The hose of a pool cleaner ends in a stem that must turn freely while water at 0.3 bar pushes it upward with 34 N. Design the hand-tightened part that holds it down and serves as the upper race of its bearing. The fixed neck ends at z = 0 and has an outside trapezoidal thread with a pitch of 4 mm, 67.2 mm over the crests and 64.4 mm at the root. Sixteen stainless balls of 4 mm run on a 52 mm circle with their centres at z = -1.6. The stem passes upward through the middle and is about 43.4 mm across there. A loose trim ring, 102 mm wide, has its top at z = -9.5 and should stay trapped. Wet hands must be able to undo it, in chlorinated water and sun. 150,000 a year.

The part is a nut, a bearing race and a handle in one. Acetal suits all three: balls roll on it wet, and it is springy enough for the thread to be pulled off a plain core. For that the thread is only 1 mm deep and runs for 1.4 turns, so the mould needs no unscrewing drive. Plain acetal chalks and cracks in sun, and chlorine slowly attacks it, so the grade must be a UV-stabilised copolymer. Its life in pool water is still to be tested.

A 3 mm web rests on the end of the neck. That gives a definite stop, so tightening harder does not squeeze the balls. They run in a groove 0.4 mm deep in the web's underside, and 34 N over sixteen balls is about 2 N each. The hole is 44 mm, close round the stem, which steadies it.

The foot ends at z = -9.5, just on the trim ring. The outside is 90 mm across with 24 flutes about 1.4 mm deep for wet fingers. An inner threaded wall and a separate outer skirt avoid a thick section that would sink.

The part in CadQuery (millimetres):

```python
"""Collar. It tightens on the end of the neck, and its web is the upper race of the swivel. Here the neck ends at z = 236, which is the brief's z = 0."""

import math
import cadquery as cq

WALL = 2.5
DOME = [(166, -149, 66, 76, 2.9), (177, -142, 61, 69, 2.8), (187, -138, 58.5, 64, 2.7), (196, -132, 57, 60, 2.55), (204, -119, 55.5, 57, 2.4), (212, -96, 54.5, 55, 2.2), (219, -69, 53.5, 53.5, 2), (224, -52.5, 52.5, 52.5, 2)]
DOME_TOP = DOME[-1][0]
NECK_TOP = 236
THREAD_FOOT, THREAD_PITCH, THREAD_TURNS, COLLAR_BORE, COLLAR_CREST = DOME_TOP + WALL, 4, 1.4, 33.75, 32.75  # a moulded trapezoidal thread
COLLAR_D = 90
COLLAR_TOP = 243
COLLAR_HOLE = 44
COLLAR_FLUTES = 24
BALL_D = 4
BALL_CIRCLE = 26
RACE_DEPTH = 0.4
BALL_Z = NECK_TOP + RACE_DEPTH - BALL_D / 2


def tan(degrees):
    return math.tan(math.radians(degrees))


def peg(d, z0, z1, draft):
    """A round of diameter d at z0 that narrows toward z1."""
    return cq.Solid.makeCone(d / 2, d / 2 - (z1 - z0) * tan(draft), z1 - z0, cq.Vector(0, 0, z0))


def thread_ridge(root, crest, start):
    """The ridge of the collar's or the neck's thread, with flanks of 25 degrees; it begins toward -y, at that height."""
    root += math.copysign(0.3, root - crest)
    tip, base = 0.35, 0.35 + abs(crest - root) * tan(25)
    helix = cq.Wire.makeHelix(THREAD_PITCH, THREAD_PITCH * THREAD_TURNS, root, center=cq.Vector(0, 0, start))
    return (
        cq.Workplane("XZ")
        .polyline([(root, start - base), (crest, start - tip), (crest, start + tip), (root, start + base)])
        .close()
        .sweep(helix, isFrenet=True)
        .rotate((0, 0, 0), (0, 0, 1), -90)
    )


def raceway():
    return (
        cq.Workplane("XZ")
        .moveTo(BALL_CIRCLE, BALL_Z)
        .circle(BALL_D / 2 + 0.02)
        .revolve(360, (0, 0, 0), (0, 1, 0))
    )


foot, web, r = THREAD_FOOT, NECK_TOP, COLLAR_D / 2
collar = (
    cq.Workplane("XZ")
    .polyline([
        (COLLAR_BORE + 0.05, foot), (COLLAR_BORE + 2.1, foot), (COLLAR_BORE + 2.3, web), (r - 3.2, web), (r - 2.9, foot), (r, foot), (r - 0.5, COLLAR_TOP), (r - 3.6, COLLAR_TOP), (r - 3.8, web + 3),
        (COLLAR_HOLE / 2 + 0.05, web + 3), (COLLAR_HOLE / 2, web), (COLLAR_BORE - 0.06, web),
    ])
    .close()
    .revolve(360, (0, 0, 0), (0, 1, 0))
)
for edge_radius, fillet in ((r - 0.5, 1.2), (r - 3.6, 1), (r - 3.8, 0.8)):
    collar = collar.edges("%CIRCLE").filter(lambda e: abs(e.radius() - edge_radius) < 1e-3).fillet(fillet)

# The thread is 1 mm deep, so that it strips off a plain core
collar = collar.union(thread_ridge(COLLAR_BORE, COLLAR_CREST, foot + 1.57))
collar = collar.cut(raceway())

flute = peg(12, foot - 1, COLLAR_TOP + 1, draft=-1.7)
flutes = (
    cq.Workplane("XY")
    .polarArray(r + 4.6, 180 / COLLAR_FLUTES, 360, COLLAR_FLUTES)
    .eachpoint(lambda loc: flute.moved(loc))
)
result = collar.cut(flutes)
```
